Datum: the motor's axis, x outward along the arm, z = 0 on the mount's lower rim.
- Closes a drone's motor mount from below and takes the heat from the speed controller inside.
- The rim runs from x = -36 to 40 and is 56 mm wide, with corners of radius 4.7.
- M3 threads in the rim at x = -31.3 and 35.3, y = ±23.3.
- The arm's clamp stands at x = -36 and reaches below the rim.
- The controller, 50 x 36 x 11 mm and 62 g, lies centred at x = 3 and is bonded to this part.
- Rain can follow the motor's leads in through a slot at x = -26.
- Rotor wash passes outside. 240 a year.

This is a heat sink first and a cover second, so it is 6061, milled from one piece. The inner side is faced flat, because the controller is bonded straight to it.

The plate is 2 mm thick. Eight fins, 2 mm thick and 3 mm high, stand under it at 7.5 mm pitch over the full 56 mm width. Their sides add 8 x 2 x 3 x 56 = 2,700 mm² to a plate of about 4,200 mm². They end short of the four screws, whose heads find a flat seat.

The lid is 75.4 mm long on a 76 mm rim, which leaves 0.3 mm to the clamp's face. A 3.4 mm hole at x = -29 drains what runs in along the leads; it lies beside the controller, whose edge is at x = -22. How warm the controller gets in a long hover has to be measured.

The part in CadQuery (millimetres):

```python
"""Controller lid. Closes the mount from below and cools the speed controller; the fins point to -z."""

import cadquery as cq

CLEAR = {2: 2.2, 3: 3.4, 4: 4.5}  # clearance holes by thread
MOUNT_X = (-36, 40)
MOUNT_W = 56
LID_SCREWS = [(x, y) for x in (MOUNT_X[0] + 4.7, MOUNT_X[1] - 4.7) for y in (-23.3, 23.3)]
LID_T, LID_FIN_H, LID_FIN_PITCH, LID_FINS = 2, 3, 7.5, 8
LID_DRAIN = (-29, 0)  # lets out the rain that follows the motor's leads


def holes(d, points):
    return cq.Workplane("XY").pushPoints(points).circle(d / 2).extrude(-LID_T)


middle, length = sum(MOUNT_X) / 2, MOUNT_X[1] - MOUNT_X[0] - 0.6
lid = (
    cq.Workplane("XY", origin=(middle, 0, 0))
    .rect(length, MOUNT_W)
    .extrude(-LID_T)
    .edges("|Z")
    .fillet(4.7)
    .cut(holes(CLEAR[3], [*LID_SCREWS, LID_DRAIN]))
)
fins = (
    cq.Workplane("XY", origin=(middle, 0, -LID_T))
    .rarray(LID_FIN_PITCH, 1, LID_FINS, 1)
    .rect(2, MOUNT_W)
    .extrude(-LID_FIN_H)
)

result = lid.union(fins)
```
